One spindle carries a propeller at its top and a plastic gear at its foot. Heights are from the gear hub's underside, in mm.

- Gear: hub from 0 to 3.1, bore 1.92, pressed on from above. It must neither slip nor pull off downward.
- Bearings: two oiled bronze bushes, bore 2.0, at 3.2 to 6.2 and 19.0 to 22.0.
- A pressed ring, bore 1.87, sits at 22.15 to 24.15 and needs a plain shaft.
- Propeller: from 24.5 up. Its bore ends on the shaft's end at 34.4. A 1.2 screw crosses the axis at 31.9. From 28.9 up, a key inside the bore, its face 0.70 from the axis and at right angles to the screw, fixes the angle.
- Loads: 7.7 mN m, 0.55 N of lift, 5,700 rpm.
- Below the gear there is 1.3 of room.
- Indoor and dry outdoor use; 400,000 a year.

I head this from stainless wire: the upset end gives a shoulder without turning away metal, and the steel needs no plating against rust.

The head is 3 mm across and 0.6 mm thick, and the gear rests on it, so it cannot pull off downward. Its seat is 2.0 mm, knurled, in a 1.92 mm bore, and takes the torque. Above the seat the shaft is ground to 1.96 mm, which gives the bushes 0.04 mm of clearance and lets them pass over from the plain end.

At the top a flat stands 0.68 mm from the axis, from 28.9 to the end. It turns the propeller to the one angle at which its screw hole meets the shaft's 1.25 mm cross hole. The whole piece is 35 mm long.

Torsion is small: 16 x 7.7 / (π x 1.96³) = 5 MPa in the plain shaft. Even several times that at the cross hole is harmless.

The model, in FreeCAD:

```python
"""Rotor shaft, head down. The gear hub's underside, from which the brief measures heights, is at z = 59.1."""

import FreeCAD as App
import Part
from FreeCAD import Vector

WHEEL_HUB = (59.1, 62.2)
SHAFT_D, JOURNAL_D, SHAFT_TOP, SHAFT_HEAD, CROSS_Z, CROSS_HOLE = 2, 1.96, 93.5, (3, 0.6), 91, 1.25
FLAT_Y, FLAT_Z = -0.68, 88  # the flat that clocks the propeller, square to the cross hole

# the wheel's seat is knurled; drawn plain
low, seat = WHEEL_HUB[0], WHEEL_HUB[1] - 0.2
points = [
    (0, low - SHAFT_HEAD[1]),
    (SHAFT_HEAD[0] / 2 - 0.2, low - SHAFT_HEAD[1]),
    (SHAFT_HEAD[0] / 2, low - SHAFT_HEAD[1] + 0.2),
    (SHAFT_HEAD[0] / 2, low),
    (SHAFT_D / 2, low),
    (SHAFT_D / 2, seat),
    (JOURNAL_D / 2, seat),
    (JOURNAL_D / 2, SHAFT_TOP - 0.3),
    (JOURNAL_D / 2 - 0.2, SHAFT_TOP),
    (0, SHAFT_TOP),
]
profile = Part.makePolygon([Vector(x, 0, z) for x, z in points + points[:1]])
shaft = Part.Face(profile).revolve(Vector(0, 0, 0), Vector(0, 0, 1), 360)

shaft = shaft.cut(Part.makeCylinder(CROSS_HOLE / 2, 2 * SHAFT_D, Vector(0, -SHAFT_D, CROSS_Z), Vector(0, 1, 0)))
shaft = shaft.cut(Part.makeBox(SHAFT_D, 1, SHAFT_TOP - FLAT_Z, Vector(-SHAFT_D / 2, FLAT_Y - 1, FLAT_Z)))

result = shaft.removeSplitter()
Part.show(result)
```
